We need a pressure-tight cover for the motor of an underwater actuator, good for 3 MPa outside and dry inside. Three a year.

It slips over the spigot of an aluminium head. From the head's shoulder:

- the spigot is 76.9 mm across for 10.5 mm, then tapers to 73.94 mm by 13.5 mm;
- four M4 holes are tapped radially at 6 mm, 90° apart;
- two O-rings, 2.5 mm thick, sit at 19 and 25.5 mm, in grooves 1.9 mm deep;
- the motor is 70 mm across to 80 mm, then 44 mm across to 116 mm. A lead coils round its slim end.

One right-angle connector with a 1/2-20 UNF stud, 12 mm long, leaves from the far end and stands 18 mm proud of it. It must sit off the axis, clear of the motor. Around the cover there is room 90 mm across, and 155 mm of length for cover and connector together. Beyond the cover's end the connector may reach further out sideways. The O-rings must not be cut when it is pushed on.

Outside pressure, a seal bore and three pieces a year point to a can turned from solid bar. I use 6061-T6, like the head, so the two are alike in seawater.

The bore is 74 mm. It squeezes the O-rings from 2.5 to 1.93 mm and clears the motor by 2 mm all round. With 84 mm outside, the wall is 5 mm: 3 × 42/5 = 25 MPa.

The screw holes would cut the O-rings, so the first 11.5 mm are bored to 77 mm. Loose in their grooves the rings stand 75.1 mm across and pass the holes untouched. A 4 mm ramp then closes them. The holes are countersunk, so the heads lie almost flush.

The floor is 13 mm thick, because the connector's stud needs 12 mm. The port lies 29 mm off the axis, beside the motor's slim end. Inside, the can is 122 mm deep, 6 mm more than the motor. Outside it is 135 mm long, and 153 mm with the connector, which leaves 2 mm.

The part in CadQuery (millimetres):

```python
"""Actuator can. Its screw holes lie in a mouth that is wider than the O-rings, which only the ramp behind them squeezes.
The head's shoulder is at z = -8, and the can runs from there toward -z."""

import math
import cadquery as cq

CLEAR = {3: 3.4, 4: 4.5, 5: 5.5, 6: 6.6, 8: 9, 10: 11, 12: 13.5, 16: 17.5}
SUNK_HEAD = 2.24  # ISO 10642, times the thread size
PORT_D = 12.7
CAN_R, CAN_MOUTH_R, CAN_BORE_R, CAN_FLOOR, CAN_END, CAN_PORT_R = 42, 38.5, 37, -130, -143, 29
CAN_SCREW_Z = -14
CAN_STEP_Z = -19.5
ACT_FLANGE = -8

CAN_SCREWS = (22.5, 112.5, 202.5, 292.5)
CAN_OUTSIDE = [(CAN_R - 0.5, ACT_FLANGE), (CAN_R, ACT_FLANGE - 0.5), (CAN_R, CAN_END + 2), (CAN_R - 2, CAN_END), (0, CAN_END)]
CAN_INSIDE = [(CAN_MOUTH_R + 0.5, ACT_FLANGE), (CAN_MOUTH_R, ACT_FLANGE - 1), (CAN_MOUTH_R, CAN_STEP_Z), (CAN_BORE_R, CAN_STEP_Z - 4), (CAN_BORE_R, CAN_FLOOR), (0, CAN_FLOOR)]

can = (
    cq.Workplane("XZ")
    .polyline([*CAN_OUTSIDE, *CAN_INSIDE[::-1]])
    .close()
    .revolve(360, (0, 0, 0), (0, 1, 0))
)

for angle in CAN_SCREWS:
    x, y = math.cos(math.radians(angle)), math.sin(math.radians(angle))
    face = cq.Plane(origin=(CAN_R * x, CAN_R * y, CAN_SCREW_Z), xDir=(0, 0, 1), normal=(x, y, 0))
    can = can.copyWorkplane(cq.Workplane(face)).cskHole(
        CLEAR[4], SUNK_HEAD * 4, 90, depth=CAN_R - CAN_MOUTH_R + 1
    )

can = (
    can.copyWorkplane(cq.Workplane("XY", origin=(0, CAN_PORT_R, CAN_END)))
    .circle(PORT_D / 2)
    .cutBlind(CAN_FLOOR - CAN_END + 1)
)

result = can
```
